I need the piece that carries the slew motor inside the chassis, 60 a year. Datum: slew axis at x = y = 0, motor's mounting face at z = 0, motor hanging below.

It sits in a corner between a steel wall at x = 112 and the chassis side at y = 192. As far as y = 72 the wall ends at z = 12, under the gear wheel. The motor's axis is at (59.8, 140.8). It has a pilot of 82.55 and two M12 bolts, at (22.2, 178.5) and (97.4, 103.2). Its flange reaches 46 from the motor's axis, and 12 round each bolt. An M12 proximity switch points up at (65.5, 45.9).

Keep clear of a slotted nut of 105 diameter round the slew axis, from z = 3 to 18, and of the gear wheel, whose underside is at z = 18. The motor weighs 13 kg. At stall it gives 420 N m to a pinion of 31.5 pitch radius, centred 38 above the mounting face. The gear centre distance matters. The bay is oily and dusty.

At stall the torque takes 420 / 0.0315 = 13.3 kN along the pitch circle. The teeth have a pressure angle of 20°, so they push with 13.3 / cos 20° = 14.2 kN, parallel to the mounting face and 38 mm above it. Taken to mid-plate, that tips the motor with 14.2 kN × 32 mm = 454 N m. Even on the 160 mm weld alone, a 12 mm plate bears this with 454,000 / 3,840 = 118 MPa, so the bracket is a flat plate, laser-cut from S355 and welded along both walls. Its top then lies 6 mm under the gear wheel.

Square edges would need fillets, and these have no room. The motor's flange comes within 1.5 mm of the chassis side and 2.6 mm of the wall, so a fillet underneath would hold the motor off its face. On top, the wall ends flush with the plate as far as y = 72. So both welded edges have bevels of 5 mm at 45°, above and below, with 2 mm left between them for the root. They are welded through, by turns from above and below, and ground flush at the flange and the bolt heads. The wall's M12 hole for a tank bolt, at y = 170 and z = 0, opens half behind the plate, and the weld would run into its thread. The wall's designer is therefore asked to have that hole drilled and tapped after the welding.

The plate fills the corner: 117 mm along x and 160 mm along y. A square inner corner would run into the slotted nut, so that corner is cut off at a slant. The edge passes about 65 mm from the slew axis, 12 mm clear of the nut, and still leaves about 13 mm of metal round the switch's centre.

Welding would pull a finished pilot out of place and spoil the gear mesh. The 82.55 pilot is therefore bored, the two 13.5 bolt holes are drilled and the M12 × 1 switch hole is tapped, after the bracket is welded in. Boring doesn't true the mounting face, which sets how straight the pinion stands. So the face is first checked for square to the slew axis, and dressed if it is out by more than 0.1 mm across the flange.

The part in OpenSCAD (millimetres):

```openscad
// Slew bracket.

$fn = 96;

CLEAR_12 = 13.5;  // ISO 273 clearance hole
TUB_X = [-590, 132];
TUB_Y = 200;
TUB_THICK = 8;
WALL_THICK = 20;
SAE_PILOT = 82.55;
SAE_BOLTS = 106.4;
MODULE = 3;
WHEEL_TEETH = 81;
PINION_TEETH = 21;
PINION_BEARING = 67;
SLEW_MOTOR_TURN = -45;
BRACKET_THICK = 12;
BRACKET_CORNERS = [[-5, 95], [60, 32]];
CORNER_RADIUS = 20;
WELD_BEVEL = 5;  // at 45 degrees, above and below; the 2 between them is the weld's root
SLOW_RADIUS = 80;
SLOW_BEARING = 35;
SWITCH_RADIUS = 6;
eps = 0.1;

function polar(origin, length, angle) = origin + length * [cos(angle), sin(angle)];

INNER_Y = TUB_Y - TUB_THICK;
REAR_WALL_X = TUB_X[1] - WALL_THICK;
PINION_AT = polar([0, 0], MODULE * (WHEEL_TEETH + PINION_TEETH) / 2, PINION_BEARING);
SLEW_SWITCH_AT = polar([0, 0], SLOW_RADIUS, SLOW_BEARING);
SLEW_MOTOR_HOLES = [for (s = [-1, 1]) polar(PINION_AT, s * SAE_BOLTS / 2, SLEW_MOTOR_TURN)];

// The plate's outline, its wall and tub edges drawn back by inset.
// The rounded shape runs on past these two edges, so that they cut it square.
module outline(inset = 0) {
    front = BRACKET_CORNERS[0];
    side = BRACKET_CORNERS[1];
    far = [REAR_WALL_X, INNER_Y] + 2 * CORNER_RADIUS * [1, 1];
    low = [front[0], side[1]] - [1, 1];
    intersection() {
        offset(r = CORNER_RADIUS) offset(delta = -CORNER_RADIUS)
            polygon([front, side, [far[0], side[1]], far, [front[0], far[1]]]);
        translate(low)
            square([REAR_WALL_X - inset, INNER_Y - inset] - low);
    }
}

module hole(at, r) {
    translate([at[0], at[1], -eps])
        cylinder(r = r, h = BRACKET_THICK + 2 * eps);
}

module bracket() {
    difference() {
        // the outline is convex, so a hull draws the weld bevels
        hull() {
            linear_extrude(BRACKET_THICK) outline(WELD_BEVEL);
            translate([0, 0, WELD_BEVEL])
                linear_extrude(BRACKET_THICK - 2 * WELD_BEVEL) outline();
        }
        hole(PINION_AT, SAE_PILOT / 2);
        for (at = SLEW_MOTOR_HOLES)
            hole(at, CLEAR_12 / 2);
        hole(SLEW_SWITCH_AT, SWITCH_RADIUS);
    }
}

bracket();
```
